Two greased spur gears stick out of the front of a gearbox on an outdoor robot, and this cover keeps the grease in and dust and water jets out. Take the lower gear's axis as datum. That gear is 26 mm in outside diameter. The upper one is 20 mm and sits 21 mm higher. Both end 9.5 mm in front of the gearbox's face. The face is flat, 32 mm wide, rounded at the top about the upper gear's axis, and continues well below the lower gear. It has two M2.5 threads, 6 mm deep, 12 mm above the datum and 12.2 mm to each side. The cover carries no load but may be knocked in transport. It may stand out 25 mm. One per robot, 50 a year.

At fifty a year I pocket the cover from a block of 6061; a moulded or cast one would not repay its tool.

The room inside is two overlapping bores, each 0.8 mm larger in radius than its gear: 13.8 below and 10.8 above. This shape has no tight inside corner, so a large cutter clears it quickly. The outside follows the gearbox's arch at a width of 31. That leaves 1.7 mm of wall beside and under the large gear, and 4.7 round the small one.

The screws pass where the two bores draw together and leave more metal beside the gears. Their holes keep about 1.9 mm to the large gear's room and to the outside. The cap is 20 long with a 3 mm front wall, which leaves 7.5 mm free ahead of the gears. A 25 mm screw then reaches 5 into its thread. The front edge is chamfered by 0.8.

Bare faces would let a jet in and grease out, and a wall of 1.7 is too thin for a cord's groove. So the cap is bedded in liquid gasket, in an unbroken bead all round the room.

The part in CadQuery (millimetres):

```python
"""Front cap. x runs across, y up, and z forward from the gearbox's face. The origin is in line with the axis of the worm wheel inside the gearbox, 24 mm below the lower gear's axis."""

import cadquery as cq

CAP_L = 20
CAP_W = 31
CAP_WALL = 3
FRONT_CAP_Z = 8.5
PLATE_EDGE = 0.8
MODULE, WHEEL_TEETH, WORM_PD, PINION_TEETH, GEAR_TEETH = 1, 33, 14, 18, 24
WHEEL_SHIFT = 0.5  # the worm wheel's profile shift, in modules, which thickens its roots
WORM_Z = (MODULE * WHEEL_TEETH + WORM_PD) / 2 + MODULE * WHEEL_SHIFT
TILT_MOTOR_Z = WORM_Z + MODULE * (PINION_TEETH + GEAR_TEETH) / 2
FRONT_CAP_SCREWS = [(y, WORM_Z + 12) for y in (-12.2, 12.2)]
CLEAR = {2: 2.4, 2.5: 2.9, 3: 3.4, 4: 4.5, 5: 5.5, 8: 8.4}


def arch(width, bottom):
    """The cap's outline, in x and y: round about the upper gear's axis, square below."""
    r = width / 2
    return (
        cq.Workplane("XY")
        .moveTo(-r, TILT_MOTOR_Z)
        .lineTo(-r, bottom)
        .lineTo(r, bottom)
        .lineTo(r, TILT_MOTOR_Z)
        .threePointArc((0, TILT_MOTOR_Z + r), (-r, TILT_MOTOR_Z))
        .close()
    )


room = cq.Workplane("XY")  # round the two spur gears
for z, teeth in ((WORM_Z, GEAR_TEETH), (TILT_MOTOR_Z, PINION_TEETH)):
    room = room.moveTo(0, z).circle(MODULE * (teeth + 2) / 2 + 0.8).extrude(CAP_L - CAP_WALL)

cap = (
    arch(CAP_W, FRONT_CAP_Z)
    .extrude(CAP_L)
    .edges("|Z")
    .edges("<Y")
    .fillet(5)
    .faces(">Z")
    .edges()
    .chamfer(PLATE_EDGE)
    .cut(room)
    .faces(">Z")
    .workplane(origin=(0, 0, CAP_L))
    .pushPoints(FRONT_CAP_SCREWS)
    .hole(CLEAR[2.5])
)

result = cap
```
